Customers bolt grippers to this part at the end of a 50 kg robot arm, and rental units change tools often. Its outer face follows ISO 9409-1-80-6-M8: Ø100 outside, a Ø50 H7 recess, six M8 threads on Ø80 and a Ø8 H7 pin hole on that circle. Behind it is the last reducer's Ø100 output face, with a Ø40 recess 3.5 mm deep, twelve M6 threads on Ø65, and a Ø6 diamond pin standing out 7 mm at 40 mm radius, opposite the Ø8 hole and midway between two of the M6 threads. The tool face may lie at most 16 mm from the reducer. The drive peaks at 350 N·m, and a load's centre can be 250 mm out. Coolant splash; 300 a year.

Threads that strangers use every few weeks wear out first, so the flange is 42CrMo4, not aluminium. It is turned from bar, drilled, reamed and tapped, then blackened, which leaves the fits as they are.

It is 14 mm thick, which gives the M8 threads 1.75 diameters and keeps the load close to the wrist. Twelve M6 screws hold it, their heads in counterbores 7 mm deep. At 12 kN each and a friction of 0.12 they grip 12 × 12 × 0.12 × 32.5 = 560 N·m, more than the 350 N·m peak. They sit 15° from the tool's threads, leaving 2.5 mm of metal between holes.

A 3 mm spigot centres the flange in the reducer's recess, and a blind Ø6 hole takes the pin, so the Ø8 hole returns to the same angle after a change.

CAD program (CadQuery, mm):

```python
"""Tool flange."""

import cadquery as cq

LEAD = 0.5  # lead-in chamfer
CLOSE = 0.02
DOWEL_D, DOWEL_LENGTH, DOWEL_SEATED = 6, 16, 9  # seated: the length that is pressed into the reducer
CLEAR, COUNTERBORE = 6.6, 11  # M6

FLANGE_D, FLANGE_T, TOOL_CIRCLE, TOOL_PILOT, TOOL_PIN = 100, 14, 80, 50, 8  # ISO 9409-1-80-6-M8
TOOL_SCREW = 8
FLANGE_SPIGOT, SPIGOT_H = 40, 3

# flange with the tool pilot
flange = (
    cq.Workplane("XY")
    .circle(FLANGE_D / 2)
    .extrude(FLANGE_T)
    .faces("<Z").edges().chamfer(LEAD)
    .faces(">Z").edges().chamfer(1)
    .faces(">Z").workplane(origin=(0, 0, FLANGE_T))
    .hole(TOOL_PILOT, 7)
    .faces(">Z").edges(cq.selectors.RadiusNthSelector(0)).chamfer(LEAD)
)

spigot = (
    cq.Workplane("XY")
    .circle((FLANGE_SPIGOT - CLOSE) / 2)
    .extrude(-SPIGOT_H)
    .faces("<Z").edges().chamfer(LEAD)
)

part = flange.union(spigot)

# tool screws, ISO 9409-1-80-6-M8
part = (
    part.copyWorkplane(cq.Workplane("XY", origin=(0, 0, FLANGE_T)))
    .polarArray(TOOL_CIRCLE / 2, 30, 360, 6)
    .hole(TOOL_SCREW)
)

# tool pin
part = (
    part.copyWorkplane(cq.Workplane("XY", origin=(0, 0, FLANGE_T)))
    .pushPoints([(TOOL_CIRCLE / 2, 0)])
    .hole(TOOL_PIN)
)

# A6 output screws
part = (
    part.copyWorkplane(cq.Workplane("XY", origin=(0, 0, FLANGE_T)))
    .polarArray(32.5, 15, 360, 12)
    .cboreHole(CLEAR, COUNTERBORE, 7)
)

# Blind reamed dowel hole; the drill goes a little further.
d = DOWEL_D + CLOSE
depth = DOWEL_LENGTH - DOWEL_SEATED + 1  # for the end that stands out
core = d - 0.2
dowel_hole = (
    cq.Workplane("XZ", origin=(-TOOL_CIRCLE / 2, 0, 0))
    .polyline([
        (0, -0.5),
        (d / 2, -0.5),
        (d / 2, depth),
        (core / 2, depth),
        (core / 2, depth + 1),
        (0, depth + 1 + 0.3 * core),
    ])
    .close()
    .revolve(360, (0, 0, 0), (0, 1, 0))
)

result = part.cut(dowel_hole)
```
